Please design the removable middle piece of a service robot's skirt. One closes the front, and one the rear, where the battery slides out. That makes 24 a year.

Measure from the robot's vertical axis at floor level: x sideways, y outward, z up. Two posts face outward at y 234, from x 90 to 117 on each side, with M4 threads at x ±100, z 74. The side skirts end at x ±110.3. Their outside follows a superellipse of half axes 248 and 252 mm, exponent 3.1, starts at z 25 and is tucked in 3 mm at the foot; yours must continue it. At the rear, the cover above leaves room up to z 102; at the front it hangs 4 mm outside yours, down to z 90.

Two ultrasonic sensors, 18 mm across and 20 mm long, look straight out at x ±70, z 65. A rubber safety strip lies on the outside from z 32 to 54, with its lead at the middle. A shoe may kick the strip with 200 N at z 43.

A kick at mid-span decides the section. Between the posts the hatch spans 180 mm, so 200 N makes 200 x 180 / 4 = 9,000 N mm. A plain 3 mm wall, 74 mm high, would see about 80 MPa, more than PA12 bears. I add three 3 mm ribs that reach back to the posts' plane. Two of them, at z 34 and 49, lie behind the strip. With 18 mm of depth they bring the stress to about 28 MPa, even without counting the wall between them.

Sintered nylon makes the curved skin, ribs and sensor seats in one piece without a tool. The hatch is 219.4 mm wide, which leaves a 0.6 mm seam at each end, and its top is at z 99.

Two wells take M4 screws from outside, with 4 mm of material under the heads, so the rear one comes off with the robot standing. The sensors sit in 18.4 mm bores with room for glue. A 6 mm hole passes the strip's lead.

CAD program (CadQuery, mm):

```python
"""Skirt hatch. The removable middle of the skirt, drawn as the rear one."""

import math
import cadquery as cq

CLEAR = {2.5: 2.9, 3: 3.4, 4: 4.5, 5: 5.5, 6: 6.6, 8: 9}  # ISO 273 medium
GLUE_GAP = 0.4
WALL = 3
SEAM = 0.6
WELL_FLOOR = 4
SIDES = (1, -1)
SKIRT_Z, SKIRT_PLAN, SKIRT_TUCK = 25, (248, 252, 252, 3.1), 3
BUMPER_Z = 43
NOTCH_HALF = 110
HATCH_Y, HATCH_TOP, HATCH_RIBS, HATCH_SCREW = 234, 99, (34, 49, 92), (100, 74)  # the skirt's middle pieces; the battery comes out behind the rear one
SONAR_D = 18
SONAR_Y = SKIRT_PLAN[2] + 0.5
SKIRT_SONARS = [(s * 70, 65) for s in SIDES]
CHASSIS_Z = 100


def rods(d, points, start, end):
    """Round rods along y at the (x, z) points."""
    return cq.Workplane("XZ", origin=(0, start, 0)).pushPoints(points).circle(d / 2).extrude(start - end)


def oval(z, half, front, rear, fullness, count=24):
    """A plan between an ellipse and a square."""
    points = []
    for k in range(count):
        angle = math.tau * (k / count + 1 / 8)
        c, s = math.cos(angle), math.sin(angle)
        r = (abs(c) ** fullness + abs(s) ** fullness) ** (-1 / fullness)
        points.append(cq.Vector(half * r * c, r * s * (rear if s > 0 else front), z))
    edge = cq.Edge.makeSpline(points, periodic=True, parameters=list(range(count + 1)))
    return cq.Wire.assembleEdges([edge])


def skirt_plan(z, grow=0):
    return oval(z, *(v + grow for v in SKIRT_PLAN[:3]), SKIRT_PLAN[3])


def skirt_body(wall=0):
    """The skirt's outside, or the room in it."""
    past = 1 if wall else 0
    plans = [
        skirt_plan(SKIRT_Z - past, -wall - SKIRT_TUCK - past),
        skirt_plan(SKIRT_Z + 1.5 * SKIRT_TUCK + past, -wall),
        skirt_plan(CHASSIS_Z + past, -wall),
    ]
    return cq.Workplane(obj=cq.Solid.makeLoft(plans, True))


HATCH_WELLS = [(s * HATCH_SCREW[0], HATCH_SCREW[1]) for s in SIDES]

room = skirt_body(WALL)
for z in HATCH_RIBS:
    rib = cq.Workplane().box(300, 301 - HATCH_Y, WALL, centered=(True, False, False))
    room = room.cut(rib.translate((0, HATCH_Y - 1, z)))
room = room.cut(rods(14, HATCH_WELLS, HATCH_Y, HATCH_Y + 30))

middle = (
    cq.Workplane()
    .box(2 * NOTCH_HALF - SEAM, 300 - HATCH_Y, HATCH_TOP, centered=(True, False, False))
    .translate((0, HATCH_Y, 0))
)

result = (
    skirt_body()
    .cut(room)
    .intersect(middle)
    .union(rods(SONAR_D + 4, SKIRT_SONARS, SONAR_Y, SONAR_Y - 12))
    .cut(rods(SONAR_D + GLUE_GAP, SKIRT_SONARS, SONAR_Y, SONAR_Y - 12))
    .cut(rods(CLEAR[4], HATCH_WELLS, HATCH_Y, HATCH_Y + WELL_FLOOR))
    .cut(rods(9, HATCH_WELLS, HATCH_Y + WELL_FLOOR, HATCH_Y + WELL_FLOOR + 30))
    .cut(rods(6, [(0, BUMPER_Z)], SKIRT_PLAN[2] + 1, SKIRT_PLAN[2] - 7))  # for the bumper's lead
)
```
